Outer cover over the track drive on each side of a pool robot. It also keeps several push-fitted parts from working out.

Datum: x from the robot's middle, y from mid-length, z from the pool floor, mm.
- Chassis posts end at x 180, with pilots for 3.9 × 16 screws, at (y, z) = (±63, 126) and (±126, 45). The upper two are reached through 14.4 mm holes in the wheel retainer.
- To be held in: retainer, face at x 202 round the upper posts; axle bushes, x 204 at (±175, 45); foam blocks, x 199 at (±74, 46); a gear's collar, 20 mm across, x 192.8 at (0, 81.5).
- Track: x 174 to 196, top at z 174. Its ends stay open below z 104.
- Side cheek behind: face at x 167.5.
- Nothing beyond x 215.
- Bumps pool walls at 0.25 m/s with 20 kg: 11 kg of robot and about 9 kg of water inside it. Sun, chlorine.
- 40,000 a year.

Four screws have to free the whole side, so this cover does the holding as well. It is a shell of ASA, for sun and knocks, with walls of about 2.5 mm. A bump brings only 0.5 × 20 × 0.25² = 0.63 J, water included, and the domed face spreads it.

Four bosses, about 12 mm across, run in to the chassis posts, and the upper two pass through the retainer's holes. Each is hollow, so the screw sits deep inside on a 2.5 mm floor and a 16 mm screw is long enough.

Thin ribs behind the face end at the parts to be held: on the retainer, and within 0.1 to 0.2 mm of the axle bushes and foam blocks. A short tube ends 0.3 mm from the gear's collar.

The upper skirt runs in to x 167.7, just clear of the cheek, and steps out by 2 mm on the way. Below z 104 it is cut back to x 197.4, which leaves the track's ends open. The outermost face is at x 210.

The model, in build123d:

```python
"""Side panel."""

import math
from build123d import *

DRAFT = 0.6
SKIN = 2.5
CLEAR = 4.3
HEAD_ROOM = 8.2
AXLE_Y, AXLE_Z = 175, 45
DRIVE_Z = 143
GUIDE_Y = 63
GUIDE_Z = 126
MODULE = 3
PULLEY_TEETH = 14
GEAR_TEETH = 27
GEAR_X = 164.5
GEAR_HUB_END = GEAR_X + 21
GEAR_Z = DRIVE_Z - MODULE * (PULLEY_TEETH + GEAR_TEETH) / 2
RETAINER_X = 199.5
ARM_X = 199
ARM_FACE = 202
POST_END = 180  # where the side panel's bosses bear
SIDE_FLOAT_Y = 74
PANEL_X, PANEL_RIM, PANEL_SKIRT = 210, 197.4, 167.7
ARM_SCREW_Y = 126
PANEL_SCREWS = [(s * y, z) for y, z in ((GUIDE_Y, GUIDE_Z), (ARM_SCREW_Y, AXLE_Z)) for s in (-1, 1)]
PANEL_ROWS = [  # x, inset of the room, drop of the room, half outline
    (210, 0.4, 2.5, [(17, 164, 30), (68, 141, 22), (82, 90, 45), (120, 60, 50), (176, 50, 8), (176, 29, 6)]),
    (207.6, 1.0, 2.3, [(19, 173, 32), (76, 150, 25), (91, 95, 36), (121, 69, 42), (200, 63, 20), (200, 24, 12)]),
    (204, 2.0, 1.4, [(21, 183, 34), (86, 159, 28), (101, 101, 26), (122, 77, 30), (209, 72, 29), (209, 20, 18)]),
    (199, 2.5, 0.4, [(22, 187, 36), (92, 163, 30), (107, 105, 18), (122, 82, 22), (213, 76, 33), (213, 17, 20)]),
    (195, 2.6, 0.0, [(22, 188, 36), (94, 164, 30), (109, 106, 18), (123, 84, 22), (214, 77, 33), (214, 16, 20)])]
PANEL_FOOT = [(22, 189, 36), (96, 165, 30), (113, 100, 18), (128, 85, 22), (215, 78, 33), (215, 15, 20)]
PANEL_BAND_X, PANEL_BAND = 177, 2  # the skirt steps out before it meets the cheek
PANEL_NOTCH_Z = 104
CUT = Mode.SUBTRACT


def across(along, at=0.0):
    """The sketch plane square to an axis. Sketch coordinates are (y, z), (x, z) or (x, y)."""
    return {"x": Plane.YZ.offset(at), "y": Plane.XZ.offset(-at), "z": Plane.XY.offset(at)}[along]


def mirrored(half):
    """A whole outline from the corners of its right half."""
    return list(half) + [(-c[0], *c[1:]) for c in reversed(half) if c[0]]


def rect(u0, u1, v0, v1, radius=0):
    return [(u0, v0, radius), (u1, v0, radius), (u1, v1, radius), (u0, v1, radius)]


def corners_of(corners):
    """Each corner with its radius and the directions to the one before and the one after."""
    points = [Vector(*c[:2]) for c in corners]
    for k, (p, c) in enumerate(zip(points, corners)):
        yield p, c[2] if len(c) > 2 else 0, (points[k - 1] - p).normalized(), (points[(k + 1) % len(points)] - p).normalized()


def inset(corners, by):
    """The outline moved inward, with its radii kept concentric."""
    sense = math.copysign(1, sum(a[0] * b[1] - b[0] * a[1] for a, b in zip(corners, corners[1:] + corners[:1])))
    moved = []
    for p, radius, back, on in corners_of(corners):
        n0, n1 = Vector(back.Y, -back.X) * sense, Vector(-on.Y, on.X) * sense
        q = p + (n0 + n1) * (by / (1 + n0.dot(n1)))
        moved.append((q.X, q.Y, radius and max(radius - by * math.copysign(1, n0.dot(on)), 0.3)))
    return moved


def sketch(corners):
    """A face from corners (u, v) or (u, v, radius)."""
    bends, edges = [], []
    for p, radius, back, on in corners_of(corners):
        half = math.radians(back.get_angle(on)) / 2
        leg = radius / math.tan(half)
        bends.append((p + back * leg, p + (back + on).normalized() * (radius / math.sin(half) - radius) if radius else None, p + on * leg))
    for (start, middle, end), following in zip(bends, bends[1:] + bends[:1]):
        if middle is not None:
            edges.append(Edge.make_three_point_arc(start, middle, end))
        if (following[0] - end).length > 1e-5:
            edges.append(Edge.make_line(end, following[0]))
    return Face(Wire(edges))


def lofted(rows, along="z", ruled=True):
    """A loft through (place on the axis, outline) rows."""
    return loft([across(along, at) * (c if isinstance(c, Face) else sketch(c)) for at, c in rows], ruled=ruled, clean=False, mode=Mode.PRIVATE).solid()


def pad(corners, start, end, along="z", draft=DRAFT):
    """An outline extruded from start to end; it narrows on the way by the draft."""
    if draft:
        return lofted([(start, corners), (end, inset(corners, abs(end - start) * math.tan(math.radians(draft))))], along)
    face = corners if isinstance(corners, Face) else sketch(corners)
    return extrude(across(along, start) * face, end - start, dir=across(along, 1).origin, mode=Mode.PRIVATE).solid()


def turned(profile, along="z", at=(0, 0)):
    """A (radius, height) profile revolved about an axis through a sketch point."""
    solid = revolve(Plane.XZ * sketch(profile), Axis.Z, mode=Mode.PRIVATE).solid()
    return Plane(across(along).from_local_coords(tuple(at)), x_dir=across(along).x_dir, z_dir=across(along, 1).origin) * solid


def post(d, start, end, along="z", at=(0, 0), draft=DRAFT, lead=0):
    """A round boss or core pin of diameter d at its start; lead chamfers its end."""
    r, way = d / 2 - abs(end - start) * math.tan(math.radians(draft)), math.copysign(lead, end - start)
    return turned([(0, start), (d / 2, start), *([(r, end - way), (r - lead, end)] if lead else [(r, end)]), (0, end)], along, at)


def hole(d, mouth, floor, along="z", at=(0, 0), lead=0.4, draft=0):
    """A hole with a lead-in at its mouth."""
    r, way = d / 2 - abs(floor - mouth) * math.tan(math.radians(draft)), math.copysign(lead, floor - mouth)
    return turned([(0, mouth), (d / 2 + lead, mouth), (d / 2, mouth + way), (r, floor), (0, floor)], along, at)


def panel_body(share):
    """The side panel as a solid, that share of its wall under the surface."""
    rows = [(x - drop * share, inset(mirrored(half), by * share)) for x, by, drop, half in PANEL_ROWS]
    skirt = [(x - share, inset(mirrored(PANEL_FOOT), PANEL_ROWS[-1][1] * share - out))
             for x, out in ((PANEL_BAND_X, 0), (PANEL_BAND_X - PANEL_BAND, PANEL_BAND), (PANEL_SKIRT, PANEL_BAND + 0.4))]
    return lofted(rows, "x", ruled=False).fuse(lofted([rows[-1], *skirt], "x"))


def panel_notch():
    """Under the hump, the panel leaves the track's ends open."""
    return pad([(PANEL_RIM, -40), (PANEL_RIM, PANEL_NOTCH_Z), (120, PANEL_NOTCH_Z + 3), (120, -40)], -270, 270, "y", 0)


face = PANEL_X - 2.2
with BuildPart() as panel:
    add(panel_body(0))
    add(panel_body(1), mode=CUT)
    add(panel_notch(), mode=CUT)
    add([post(12.2, face, POST_END, "x", at, lead=0.5) for at in PANEL_SCREWS])
    add([pad(rect(s * GUIDE_Y - 0.9, s * GUIDE_Y + 0.9, GUIDE_Z - 13, GUIDE_Z + 12), face, RETAINER_X + SKIN, "x") for s in (-1, 1)])  # hold the retainer
    add([pad(rect(s * (AXLE_Y - 9) - 0.9, s * (AXLE_Y - 9) + 0.9, AXLE_Z - 7, AXLE_Z + 5), face, ARM_FACE + 2.1, "x") for s in (-1, 1)])  # hold the axle bushes
    add([pad(rect(s * SIDE_FLOAT_Y - 0.9, s * SIDE_FLOAT_Y + 0.9, 32, 60), face, ARM_X + 0.2, "x") for s in (-1, 1)])  # hold the side floats
    add(turned([(8.05, face), (10.05, face), (9.85, GEAR_HUB_END + 7.6), (8.25, GEAR_HUB_END + 7.6)], "x", (0, GEAR_Z)))  # holds the gear ring
    add([hole(HEAD_ROOM + 0.2, PANEL_X, POST_END + SKIN, "x", at, draft=DRAFT) for at in PANEL_SCREWS], mode=CUT)
    add([post(CLEAR, POST_END, POST_END + SKIN, "x", at, 0) for at in PANEL_SCREWS], mode=CUT)

result = panel.part
```
